One thumb press under an egg-shaped toy drone frees its arms and works the power switch. This piece is what the thumb touches.

Axis z, table z = 0, mm:

- Hole in the lower shell: radius 9.5, with two keyways on y, 3 wide, to radius 10.1. The seat inside is at z = 5.9. The button enters from above and must not fall out.
- Above the seat stand foot sockets on the x and y axes, 4.4 wide, inward to radius 10.45; and arm hooks at 45°, 5 wide, inward to radius 9.55.
- Latch plate on top: rests at z = 7.75 on radius 3.4. Its hub, 4.85 across with flats 4.05 apart at 45°, reaches down to z = 4.
- Stroke 1 upward; return force 3 N; thumb up to 50 N.
- It shows a power symbol and stays clear of the table.
- Yearly need: 50,000.

The thumb's 50 N should go straight to the latch plate, so a central column rises to z = 7.75 under it. Around the hub's pocket the column has about 18 mm² of section: 50 / 18 = 2.8 MPa. The pocket's two flats keep the plate's catches in line with the arms.

The disc has a radius of 9.3 mm, a gap of 0.2 mm all round. Two keys on y stop it turning. Four lugs reach to radius 10.8 and rest on the seat; at 21.5° from the x axis they pass between the foot sockets and the arm hooks.

A raised centre, 8.4 mm across, shows the thumb where to press and stays 2.1 mm above the table. The symbol is sunk 0.2 mm, so it does not wear off.

ABS, injection moulded along z and parted under the lugs, gives walls of about 1 mm and the symbol in one shot.

CAD program (build123d, mm):

```python
"""Button."""

from build123d import *

WALL = 1.0
RIB = 0.9
ARM_ANGLES = (45, 135, 225, 315)
BUTTON_R = 9.3
BUTTON_RIM_Z, CREASE_R, CREASE_Z, DISH_Z = 3.4, 8, 2.8, 3.4
KNOB_R, KNOB_Z = 4.2, 2.1
KEY_W, KEY_R = 2.6, 9.9
SYMBOL_R, SYMBOL_W, SYMBOL_BAR, SYMBOL_DEPTH = 1.65, 0.5, 0.8, 0.2
SEAT_Z, LUG_R, LUG_W, LUG_T, LUG_ANGLE = 5.9, 10.8, 2.4, 1.3, 21.5  # lugs that keep the button in
HUB_D = 5
HUB_FLATS = 4.2
LEAF_Z = 7.75
LEAF_ROOT = 3.4
OUTWARD = (Align.MIN, Align.CENTER)


def button_outline(grow=0.0):
    with BuildSketch() as outline:
        Circle(BUTTON_R + grow)
        RectangleRounded(KEY_W + 2 * grow, 2 * (KEY_R + grow), 0.3 + grow)
    return outline.sketch


def hub_section(grow=0.0, turn=0):
    with BuildSketch() as section:
        Circle((HUB_D + grow) / 2)
        Rectangle(2 * HUB_D, HUB_FLATS + grow, rotation=turn, mode=Mode.INTERSECT)
    return section.sketch


skirt_top, skirt_r = SEAT_Z + LUG_T, BUTTON_R - WALL
slope = (BUTTON_RIM_Z - CREASE_Z) / (BUTTON_R - CREASE_R)
with BuildPart() as button:
    with BuildSketch(Plane.XZ) as profile:
        with BuildLine():
            Polyline((KNOB_R + 0.05, DISH_Z), (KNOB_R, KNOB_Z), (0, KNOB_Z), (0, LEAF_Z), (LEAF_ROOT, LEAF_Z), (LEAF_ROOT + 0.05, DISH_Z + WALL),
                     (skirt_r - 0.05, CREASE_Z + WALL + 0.1), (skirt_r, skirt_top), (KEY_R + 1, skirt_top),
                     (KEY_R + 1, CREASE_Z + slope * (KEY_R + 1 - CREASE_R)), (CREASE_R, CREASE_Z))
            ThreePointArc((CREASE_R, CREASE_Z), ((CREASE_R + KNOB_R) / 2, (CREASE_Z + DISH_Z) / 2 + 0.08), (KNOB_R + 0.05, DISH_Z))
        make_face()
        fillet([v for v in profile.vertices() if abs(v.X - KNOB_R) < 0.01], 0.3)
        fillet([v for v in profile.vertices() if abs(v.X - CREASE_R) < 0.01], 1)
    revolve(axis=Axis.Z)
    extrude(button_outline(), amount=LEAF_Z, mode=Mode.INTERSECT)
    with BuildSketch(Plane.XY.offset(SEAT_Z)):
        for angle in (LUG_ANGLE, -LUG_ANGLE):
            with PolarLocations(BUTTON_R - RIB / 2, 2, angle):
                Rectangle(LUG_R - BUTTON_R + RIB / 2, LUG_W, align=OUTWARD)
    extrude(amount=LUG_T)
    with BuildSketch(Plane.XY.offset(KNOB_Z + WALL + SYMBOL_DEPTH)):
        add(hub_section(turn=ARM_ANGLES[0]))
    extrude(amount=LEAF_Z, mode=Mode.SUBTRACT)
    with BuildSketch(Plane.XY.offset(KNOB_Z)):  # power symbol
        SlotArc(Edge.make_circle(SYMBOL_R, start_angle=-45, end_angle=225), SYMBOL_W)
        with Locations((0, -1.1)):
            SlotOverall(3.2, SYMBOL_BAR, rotation=90)
    extrude(amount=SYMBOL_DEPTH, mode=Mode.SUBTRACT)

result = button.part
```
